One cover design must close both ends of an air cylinder: 40,000 a year, 15 bar test. Measure from the mounting face, positive towards the barrel.

- Barrel, bore 40, outside 45: its end stands at 27.5.
- Piston: stops at 34.5. Its 20 mm cushion hub reaches 9.5.
- On the axis: bush 16 x 18 x 12, rod seal 16 x 26 x 8 with its wiper 2.5 below the outer end, floating cushion seal 20 x 26 x 4.5.
- Four nuts on a 37 mm square: heads 10.3 x 6, flush; shanks 7.6.
- Customer's plate: 12 thick, bore 32 H11. A bumper must land on the cover beyond it.
- On one side: a G1/4 port, and an M4x0.5 needle that throttles the air trapped by the hub.

Neighbouring cylinders stand at 60 mm pitch. Dusty hall.

So many features at 40,000 a year call for a die casting, in A380. Bores, boss and spigot are turned afterwards, the holes drilled, and the outside painted.

The block is 50 mm square. A 31.85 mm boss, 15 long, centres in the plate and stands 3 mm beyond it for the bumper. A 39.9 mm spigot with an O-ring groove enters the barrel. The recess for the hub ends at 9, leaving 0.5 mm.

Port and needle share the flat top. With the port 6 mm off the middle and the needle 8.5 mm the other way, 2.1 mm of metal stays between port thread and nut hole.

Pockets up to 21 mm deep in the mounting face and three troughs in the spigot even out the walls. A 2 mm duct runs through a rib between the troughs to the needle.

The model, in FreeCAD:

```python
"""Cover."""

import math
import FreeCAD as App
import Part
from FreeCAD import Vector

BORE = 40
BREAK = 0.5
COVER_W, COVER_L, COVER_R, COVER_DRAFT = 50, 27.5, 2, 1
BOSS_D, BOSS_L = 31.85, 15  # 32 d11, for a flange bored 32 H11
POCKET_W, POCKET_HUB_D, POCKET_EYE_D, POCKET_RIB, POCKET_R, POCKET_DRAFT = 46, 34, 13.5, 5, 1.4, 2
POCKET_DEPTH, PORT_POCKET_DEPTH, NEEDLE_POCKET_DEPTH, NEEDLE_POCKET_TO = 21, 5.4, 13, -3
SPIGOT_D, SPIGOT_L = BORE - 0.1, 7
SPIGOT_END = COVER_L + SPIGOT_L
CORD_GROOVE_W = 2
CORD_GROOVE_DEPTH = 1.2
BARREL_RING_Z = COVER_L + 3.5
RECESS_D, RECESS_Z, RECESS_MOUTH_D = 21.5, 9, 23  # takes the cushion hub
DISH_D, DISH_Z = 35, SPIGOT_END - 0.5  # lets the air reach a piston that lies on the spigot
TROUGHS, TROUGH_D, TROUGH_W, TROUGH_Z, TROUGH_RIB = 3, 31.8, 2.6, COVER_L - 1, 4  # cored into the spigot to even out the walls
CUSHION_GROOVE_D, CUSHION_GROOVE_W, CUSHION_GROOVE_Z = 26, 5, COVER_L
BUSH_D = 18
BUSH_Z = -3.5
SHOULDER_D = 16.6
SEAT_LEAD, SEAT_LEAD_L = 0.3, 1  # lead-in for bush and rod seal
ROD_SEAL_D = 26
ROD_SEAL_L, ROD_SEAL_DEPTH = 8, 2.5  # the wiper lies deeper in the boss than the squeezed bumper reaches
ROD_SEAL_Z = ROD_SEAL_DEPTH + ROD_SEAL_L - BOSS_L
BEAD_D, BEAD_W, BEAD_Z = 27.6, 2, ROD_SEAL_Z - 6.5  # groove that the rod seal snaps into
TIE_PITCH, NUT_SEAT_D, TIE_HOLE_D = 37, 10.5, 7.7  # the mounting pattern
NUT_SEAT_Z = 6
PORT_X, PORT_Z = 6, 15
PORT_D = 13.16
PORT_THREAD_L = 12.5
PORT_DRILL_D = 11.8
PORT_MOUTH_D = 13.6
PORT_TAP_L, PORT_DRILL_L = PORT_THREAD_L + 3, PORT_THREAD_L + 5.1  # room for the tap's lead under the full thread
NEEDLE_X, NEEDLE_Z = -8.5, 20
NEEDLE_MOUTH_D, NEEDLE_MOUTH_L = 10, 1.1
NEEDLE_BORE_D, NEEDLE_BORE_L = 8, 5.4
GLAND_D, GLAND_L, GLAND_MOUTH_D, GLAND_LEAD = 6, 9.2, 6.6, 30  # so narrow that its O-ring passes the snap ring's groove untouched
RETAINER_WIRE = 0.8
RETAINER_DEPTH = 2.9
RETAINER_GROOVE_D, RETAINER_GROOVE_W = NEEDLE_BORE_D + RETAINER_WIRE, 1  # square instead of half round
NEEDLE_THREAD, NEEDLE_PITCH, NEEDLE_TAP_L = 4, 0.5, 14  # tapped 3 pitches past the full thread of the shut needle
CHAMBER_D, CHAMBER_L, SEAT_D, SEAT_L = NEEDLE_THREAD - NEEDLE_PITCH, NEEDLE_TAP_L + 1.5 * NEEDLE_PITCH, 2, 20.5
DUCT_D, DUCT_R, DUCT_ANGLE = 2, 15.3, 132  # from the cushion room, through a rib of the trough, to the needle
POINT = math.tan(math.radians(31))  # height of a 118 degree drill point over its radius
BARREL_LEAD = 0.5

ORIGIN = Vector(0, 0, 0)
Z_AXIS = ORIGIN, Vector(0, 0, 1)


def slope(degrees):
    return math.tan(math.radians(degrees))


def polar(radius, degrees, z=0):
    angle = math.radians(degrees)
    return Vector(radius * math.cos(angle), radius * math.sin(angle), z)


def toward(start, end, distance):
    return start + (end - start).normalize() * distance


def section(*points):
    """Half section through the z axis, from (diameter, z) points."""
    corners = [Vector(d / 2, 0, z) for d, z in points]
    return Part.Face(Part.makePolygon(corners + corners[:1]))


def groove(root, outside, width, middle):
    return section((root, middle - width / 2), (outside, middle - width / 2), (outside, middle + width / 2), (root, middle + width / 2)).revolve(*Z_AXIS)


def drilled(d, depth):
    """A hole from z = 0 downward that ends in the drill's point."""
    return section((0, 0), (d, 0), (d, -depth), (0, -depth - d / 2 * POINT)).revolve(*Z_AXIS)


def countersunk(d, mouth_d, depth, angle):
    """A flat-bottomed hole from z = 0 downward with a countersunk mouth."""
    sink = (mouth_d - d) / 2 / slope(angle / 2)
    return section((0, 0), (mouth_d, 0), (d, -sink), (d, -depth), (0, -depth)).revolve(*Z_AXIS)


def rounded(arcs):
    """A closed wire of (centre, start, end) arcs, with straight lines across the gaps."""
    edges = []
    for i, (centre, start, end) in enumerate(arcs):
        middle = (start - centre) + (end - centre)
        middle = centre + middle.normalize() * (start - centre).Length
        edges.append(Part.Arc(start, middle, end).toShape())
        following = arcs[(i + 1) % len(arcs)][1]
        if (following - end).Length > 1e-6:
            edges.append(Part.LineSegment(end, following).toShape())
    return Part.Wire(edges)


def pocket_outline(z, to_x):
    """Outline of a pocket at height z. The draft keeps the centres of all its arcs."""
    radius = POCKET_R - z * slope(POCKET_DRAFT)
    to_hub = POCKET_HUB_D / 2 + POCKET_R
    to_eye = POCKET_EYE_D / 2 + POCKET_R
    to_rib = POCKET_RIB / 2 + POCKET_R
    top = POCKET_W / 2 - POCKET_R
    right, up = Vector(radius, 0, 0), Vector(0, radius, 0)
    along, across = Vector(1, 1, 0).normalize(), Vector(-1, 1, 0).normalize()
    eye = Vector(TIE_PITCH / 2, TIE_PITCH / 2, 0)

    # centres of the corner roundings
    by_hub = along * math.sqrt(to_hub**2 - to_rib**2) + across * to_rib
    by_eye = eye - along * math.sqrt(to_eye**2 - to_rib**2) + across * to_rib
    by_rim = Vector(eye.x - math.sqrt(to_eye**2 - (top - eye.y)**2), top, 0)

    side = [
        (by_hub, toward(by_hub, ORIGIN, radius), by_hub - across * radius),
        (by_eye, by_eye - across * radius, toward(by_eye, eye, radius)),
        (eye, toward(by_eye, eye, radius), toward(by_rim, eye, radius)),
        (by_rim, toward(by_rim, eye, radius), by_rim + up),
    ]
    other_side = [tuple(Vector(-p.x, p.y, 0) for p in (centre, end, start)) for centre, start, end in reversed(side)]
    if to_x < POCKET_W / 2:  # a straight wall instead of rib and eye
        x = to_x - POCKET_R
        low, high = Vector(x, math.sqrt(to_hub**2 - x**2), 0), Vector(x, top, 0)
        side = [(low, toward(low, ORIGIN, radius), low + right), (high, high + right, high + up)]
    hub = (ORIGIN, other_side[-1][2], side[0][1])
    return rounded([hub] + side + other_side).translated(Vector(0, 0, z))


def make_pocket(depth, stock, to_x=POCKET_W / 2):
    """One of the four pockets cored into the mounting face, between the rim, the hub and two tie-rod eyes."""
    pocket = Part.makeLoft([pocket_outline(-stock, to_x), pocket_outline(depth, to_x)], True, True)
    return pocket.makeFillet(BREAK, [e for e in pocket.Edges if e.CenterOfMass.z > depth - 0.01])


def make_cover_block(stock=0):
    """The square part of the cover as die-cast, with stock on both end faces. A slide forms the flat top."""
    outlines = []
    for z, edge in ((-stock, BREAK + stock), (BREAK, 0), (COVER_L + stock, 0)):
        lean = (COVER_L - max(z, BREAK)) * slope(COVER_DRAFT)
        x, top = COVER_W / 2 - COVER_R - lean, COVER_W / 2 - COVER_R
        a, b, c, d = Vector(x, -x, 0), Vector(x, top, 0), Vector(-x, top, 0), Vector(-x, -x, 0)
        right, up = Vector(COVER_R - edge, 0, 0), Vector(0, COVER_R - edge, 0)
        outline = rounded([(a, a - up, a + right), (b, b + right, b + up), (c, c + up, c - right), (d, d - right, d - up)])
        outlines.append(outline.translated(Vector(0, 0, z)))
    block = Part.makeLoft(outlines, True, True)
    block = block.cut(make_pocket(PORT_POCKET_DEPTH, stock))
    block = block.cut(make_pocket(NEEDLE_POCKET_DEPTH, stock, NEEDLE_POCKET_TO))
    for angle in (90, 180, 270):
        block = block.cut(make_pocket(POCKET_DEPTH, stock).rotated(*Z_AXIS, angle))
    return block.removeSplitter()


PORT_TOP = App.Placement(Vector(PORT_X, COVER_W / 2, PORT_Z), App.Rotation(Vector(1, 0, 0), -90))
NEEDLE_TOP_FACE = App.Placement(Vector(NEEDLE_X, COVER_W / 2, NEEDLE_Z), App.Rotation(Vector(1, 0, 0), -90))
DUCT_MOUTH = polar(DUCT_R, DUCT_ANGLE, DISH_Z)
BOSS = [(BOSS_D - 2 * BREAK, -BOSS_L), (BOSS_D, BREAK - BOSS_L), (BOSS_D, 0)]
SPIGOT = [(SPIGOT_D - 2 * BARREL_LEAD, SPIGOT_END), (SPIGOT_D, SPIGOT_END - 1), (SPIGOT_D, COVER_L)]
SEAL_BORE = [(ROD_SEAL_D + 2 * SEAT_LEAD, -BOSS_L), (ROD_SEAL_D, SEAT_LEAD_L - BOSS_L), (ROD_SEAL_D, ROD_SEAL_Z)]
RECESS = [(DISH_D, SPIGOT_END), (DISH_D - 2 * BREAK, DISH_Z), (RECESS_MOUTH_D, DISH_Z), (RECESS_MOUTH_D, CUSHION_GROOVE_Z + 1), (RECESS_D, CUSHION_GROOVE_Z + 1),
          (RECESS_D, RECESS_Z), (BUSH_D + 2 * SEAT_LEAD, RECESS_Z), (BUSH_D, RECESS_Z - SEAT_LEAD_L), (BUSH_D, BUSH_Z), (SHOULDER_D, BUSH_Z),
          (SHOULDER_D, ROD_SEAL_Z)]


def make_trough():
    """The ribs between the troughs tie the housing of the cushion seal to the spigot."""
    gap = math.degrees((TROUGH_RIB + TROUGH_W) / TROUGH_D)
    first, middle, last = gap, 180 / TROUGHS, 360 / TROUGHS - gap
    outlines = []
    for z in (TROUGH_Z, SPIGOT_END + 1):
        half = TROUGH_W / 2 + (z - SPIGOT_END) * slope(POCKET_DRAFT)
        inner, outer = TROUGH_D / 2 - half, TROUGH_D / 2 + half
        first_tip = polar(TROUGH_D / 2, first, z) + polar(half, first - 90)
        last_tip = polar(TROUGH_D / 2, last, z) + polar(half, last + 90)
        outlines.append(Part.Wire([
            Part.Arc(polar(outer, first, z), polar(outer, middle, z), polar(outer, last, z)).toShape(),
            Part.Arc(polar(outer, last, z), last_tip, polar(inner, last, z)).toShape(),
            Part.Arc(polar(inner, last, z), polar(inner, middle, z), polar(inner, first, z)).toShape(),
            Part.Arc(polar(inner, first, z), first_tip, polar(outer, first, z)).toShape(),
        ]))
    trough = Part.makeLoft(outlines, True, True)
    return trough.makeFillet(BREAK, [e for e in trough.Edges if e.CenterOfMass.z < TROUGH_Z + 0.01])


cover = make_cover_block()
cover = cover.fuse(section((0, -BOSS_L), *BOSS, (0, 0)).revolve(*Z_AXIS))
cover = cover.fuse(section((0, SPIGOT_END), *SPIGOT, (0, COVER_L)).revolve(*Z_AXIS)).removeSplitter()
cover = cover.cut(section((0, SPIGOT_END), *RECESS, *SEAL_BORE[::-1], (0, -BOSS_L)).revolve(*Z_AXIS))
for i in range(TROUGHS):
    cover = cover.cut(make_trough().rotated(*Z_AXIS, DUCT_ANGLE + i * 360 / TROUGHS))
cover = cover.cut(groove(BORE - 2 * CORD_GROOVE_DEPTH, BORE, CORD_GROOVE_W, BARREL_RING_Z))
cover = cover.cut(groove(0, CUSHION_GROOVE_D, CUSHION_GROOVE_W, CUSHION_GROOVE_Z + CUSHION_GROOVE_W / 2))
cover = cover.cut(groove(0, BEAD_D, BEAD_W, BEAD_Z + BEAD_W / 2))

for x in (-TIE_PITCH / 2, TIE_PITCH / 2):
    for y in (-TIE_PITCH / 2, TIE_PITCH / 2):
        cover = cover.cut(Part.makeCylinder(NUT_SEAT_D / 2, NUT_SEAT_Z, Vector(x, y, 0)))
        cover = cover.cut(Part.makeCylinder(TIE_HOLE_D / 2, SPIGOT_END, Vector(x, y, 0)))

for tool in (
    countersunk(PORT_D, PORT_MOUTH_D, PORT_TAP_L, 90),
    drilled(PORT_DRILL_D, PORT_DRILL_L),
):
    cover = cover.cut(tool.transformed(PORT_TOP.toMatrix()))

for tool in (
    drilled(NEEDLE_MOUTH_D, NEEDLE_MOUTH_L),
    Part.makeCylinder(NEEDLE_BORE_D / 2, NEEDLE_BORE_L, Vector(0, 0, -NEEDLE_BORE_L)),
    countersunk(GLAND_D, GLAND_MOUTH_D, GLAND_L - NEEDLE_BORE_L, 2 * GLAND_LEAD).translated(Vector(0, 0, -NEEDLE_BORE_L)),
    groove(0, RETAINER_GROOVE_D, RETAINER_GROOVE_W, -RETAINER_DEPTH),
    Part.makeCylinder(NEEDLE_THREAD / 2, NEEDLE_TAP_L, Vector(0, 0, -NEEDLE_TAP_L)),
    drilled(CHAMBER_D, CHAMBER_L),
    drilled(SEAT_D, SEAT_L),
):
    cover = cover.cut(tool.transformed(NEEDLE_TOP_FACE.toMatrix()))

cover = cover.cut(drilled(DUCT_D, DISH_Z - NEEDLE_Z).translated(DUCT_MOUTH))

result = cover.removeSplitter()
Part.show(result)
```
